Two cameras and a motion sensor must keep their directions to each other within 0.5 mrad while a robot's head warms by 20 K. Design the part that holds them to the nylon bulkhead. Datum: the bulkhead's front face, midway between the eyes, at eye height.

Camera boards are 32 mm square, with M2 holes on a 28 mm square, centred at x ±30.5, their front faces 18.5 mm before the bulkhead. A lens holder on each front has a base 24.4 mm wide and 4.5 mm high, then a 14 mm barrel. A 12 × 4.5 mm plug leaves each board downward, centred 3.9 mm behind its front face. The sensor board, 36 × 20 mm, has two M2 holes 29 mm apart, 34 mm above eye height, in the same plane.

The bulkhead offers M3 threads 13 mm above and below the datum, and two 3 mm pins, 6 mm long, at x ±7, 4 mm up.

Room: 102 mm wide, 30 mm forward. Fingers turn the lens locks with 0.1 N m. Ten a year.

Warmth bends a part when something stiffer is fixed to one side of it. Circuit boards expand less than ASA, so I put them near the bracket's neutral plane. The front web is 4 mm thick and 46 mm high; two 6 mm ribs make the whole 21 mm deep. Through the 15 mm barrel holes and the plugs' windows, the neutral plane lies (124 × 2 + 204 × 12.5 - 45 × 12.9) / 283 = 7.8 mm behind the front. The boards' faces lie at 9 mm, their middles at 9.8 mm, so they pull 2 mm off the neutral plane. An M2 screw tightened to 0.1 N m clamps with about 250 N; at a friction of 0.2, the two at a board's end pass on 100 N at most before the board slips. With 12,400 mm⁴ and 2000 N/mm² for ASA, the cameras turn by 100 × 2 × 28 / (2000 × 12,400) = 0.23 mrad to each other, within the 0.5. The sensor's nod against the cameras isn't in this sum: measure it on the first bracket, warmed by 20 K.

Only a 25 mm wide spine touches the bulkhead, so little of its strain gets through. The spine has bores for 10 mm brass sleeves, which take the M3 screws' clamping force; ASA alone would creep.

The bracket is printed on its front, so all board seats end in the same layer. Bosses 5 mm long clear the holders' bases by 0.5 mm. Windows in the lower rib pass the plugs.

The pins enter a machined hole and slot. Being above centre, they allow only one way round. At 99 mm wide it clears the room by 1.5 mm a side.

CAD program (FreeCAD, mm):

```python
"""Camera bracket. The brief's datum lies at (0, -53, 147); the cameras look toward -y, and z is up."""

import FreeCAD as App
import Part
from FreeCAD import Vector

LEAD_IN = 0.4
EYE_X = 30.5
EYE_Z = 147
DOWEL, DOWEL_PLAY = (3, 12), 0.1  # diameter and length
DOWEL_SLOT = 1  # milled
INSERT_M2 = (2, 4)
INSERT_WALL, INSERT_SPARE = 0.5, 2
GRIP = 7  # depth of the hole and slot for the pins
WASHER_WELL = 10  # round a large washer
BULKHEAD_FRONT = -53
HOLDER_D = 14
CAMERA_Y = -71.5
CAMERA_HOLES = 28
CAMERA_SOCKET_DROP = 15  # from the optical axis to the mouth of the lead's socket
PCB_T = 1.6
BRACKET_FRONT, BRACKET_T, BRACKET_W, BRACKET_H = -80.5, 4, 99, 46
BRACKET_RIB, BRACKET_DEEP, SPINE_W, BOSS_D, HOLDER_PLAY, PLUG_WINDOW = 6, 21, 25, 7, 0.5, (15, 7.5)
BRACKET_SCREWS, BRACKET_DOWELS, BRACKET_DOWEL_RISE = 26, 14, 4  # the dowels stand off centre, so that it goes on one way only
SLEEVE, SLEEVE_GLUE = (6, 3.2, 10), 0.1  # outside, bore and length; each screw clamps a brass sleeve to its insert, so the plastic bears no preload
SENSOR_SIZE, SENSOR_Z, SENSOR_HOLES = (36, 20), 181, 29
BOARD_CORNER = 2
PH = (2, 1.95, 4.5, 6, 0.55, 0.5, 0.75, 8)
SIDES = (-1, 1)
Y = Vector(0, 1, 0)
Z = Vector(0, 0, 1)

SPINE_SEATS = [Vector(0, BULKHEAD_FRONT, EYE_Z + s * BRACKET_SCREWS / 2) for s in SIDES]
SPINE_DOWELS = [Vector(s * BRACKET_DOWELS / 2, BULKHEAD_FRONT, EYE_Z + BRACKET_DOWEL_RISE) for s in SIDES]
CAMERAS = [Vector(s * EYE_X, CAMERA_Y, EYE_Z) for s in SIDES]
CAMERA_SEATS = [camera + Vector(i * CAMERA_HOLES / 2, 0, j * CAMERA_HOLES / 2) for camera in CAMERAS for i in SIDES for j in SIDES]
CAMERA_SOCKET = Vector(0, PCB_T + PH[2] / 2, PH[3] - CAMERA_SOCKET_DROP)
CAMERA_PLUGS = [camera + CAMERA_SOCKET + Vector(0, PH[4], 0) for camera in CAMERAS]
SENSOR_SEATS = [Vector(s * SENSOR_HOLES / 2, CAMERA_Y, SENSOR_Z) for s in SIDES]


def rounded_box(length, width, height, corner, radius, way):
    """A box from its low corner, with its four edges along way rounded."""
    box = Part.makeBox(length, width, height, corner)
    edges = [e for e in box.Edges if (e.Vertexes[1].Point - e.Vertexes[0].Point).cross(way).Length < 1e-6]
    return box.makeFillet(radius, edges)


def bore(point, way, d, deep, lead_in=LEAD_IN):
    """A flat-bottomed hole from point along way, with a chamfer at its mouth."""
    hole = Part.makeCylinder(d / 2, deep, point, way)
    return hole.fuse(Part.makeCone(d / 2 + lead_in, d / 2, lead_in, point, way))


def insert_hole(point, size):
    return bore(point, -Y, size[0] + 2 * INSERT_WALL, size[1] + INSERT_SPARE)


def locating_holes(places, deep, pin=DOWEL):
    """A drilled hole and a milled slot that slide over a pair of pins, however their distance grows with warmth."""
    hole, slot = places
    wide = pin[0] + DOWEL_PLAY
    h, r = DOWEL_SLOT / 2, wide / 2
    a, b = slot + Vector(-h, 0, -r), slot + Vector(h, 0, -r)
    c, d = slot + Vector(h, 0, r), slot + Vector(-h, 0, r)
    outline = Part.Wire([
        Part.LineSegment(a, b).toShape(),
        Part.Arc(b, slot + Vector(h + r, 0, 0), c).toShape(),
        Part.LineSegment(c, d).toShape(),
        Part.Arc(d, slot + Vector(-h - r, 0, 0), a).toShape(),
    ])
    return [bore(hole, -Y, wide, deep), Part.Face(outline).extrude(Vector(0, -deep, 0))]


back = BRACKET_FRONT + BRACKET_T
boss = CAMERA_Y - BRACKET_FRONT - BRACKET_T

plate = rounded_box(BRACKET_W, BRACKET_T, BRACKET_H,
                    Vector(-BRACKET_W / 2, BRACKET_FRONT, EYE_Z - BRACKET_H / 2), BOSS_D / 2, Y)

# tongue for the sensor board
tongue_w, tongue_h = SENSOR_SIZE[0] + 2, 1.5 * SENSOR_SIZE[1]
tongue = rounded_box(tongue_w, BRACKET_T, tongue_h,
                     Vector(-tongue_w / 2, BRACKET_FRONT, SENSOR_Z - SENSOR_SIZE[1] / 2 - tongue_h / 2), BOSS_D / 2, Y)

# ribs so deep that the boards lie near the neutral plane, where warming hardly turns the two axes
rib_w = BRACKET_W - BOSS_D
ribs = [Part.makeBox(rib_w, BRACKET_DEEP - BRACKET_T, BRACKET_RIB, Vector(-rib_w / 2, back, z))
        for z in (EYE_Z - BRACKET_H / 2, EYE_Z + BRACKET_H / 2 - BRACKET_RIB)]
bracket = plate.multiFuse([tongue] + ribs).removeSplitter()

# each camera's plug passes through the lower one
windows = [rounded_box(PLUG_WINDOW[0], PLUG_WINDOW[1], BRACKET_H,
                       Vector(plug.x - PLUG_WINDOW[0] / 2, plug.y - PH[4] - PLUG_WINDOW[1] / 2, EYE_Z - BRACKET_H),
                       BOARD_CORNER, Z)
           for plug in CAMERA_PLUGS]
bracket = bracket.cut(windows)

# one spine to the bulkhead, so that little of the bulkhead's strain reaches the cameras
spine = Part.makeBox(SPINE_W, BULKHEAD_FRONT - back, BRACKET_H, Vector(-SPINE_W / 2, back, EYE_Z - BRACKET_H / 2))

seats = CAMERA_SEATS + SENSOR_SEATS
bosses = [Part.makeCylinder(BOSS_D / 2, boss, seat, -Y) for seat in seats]
bracket = bracket.multiFuse([spine] + bosses).removeSplitter()
bracket = bracket.cut([insert_hole(seat, INSERT_M2) for seat in seats])

bracket = bracket.cut([bore(Vector(s * EYE_X, back, EYE_Z), -Y, HOLDER_D + 2 * HOLDER_PLAY, BRACKET_T) for s in SIDES])
bracket = bracket.cut([bore(seat, -Y, SLEEVE[0] + SLEEVE_GLUE, SLEEVE[2]) for seat in SPINE_SEATS])

# the washers sit level with the sleeves' ends
bracket = bracket.cut([bore(Vector(seat.x, BRACKET_FRONT, seat.z), Y, WASHER_WELL, BULKHEAD_FRONT - BRACKET_FRONT - SLEEVE[2])
                       for seat in SPINE_SEATS])
bracket = bracket.cut(locating_holes(SPINE_DOWELS, GRIP)).removeSplitter()

# lead-in at the slot's mouth
slot_mouth = [e for e in bracket.Edges
              if abs(e.CenterOfMass.y - BULKHEAD_FRONT) < 1e-3
              and (e.CenterOfMass - SPINE_DOWELS[1]).Length < DOWEL[0]]
bracket = bracket.makeChamfer(LEAD_IN, slot_mouth)

result = bracket
Part.show(result)
```
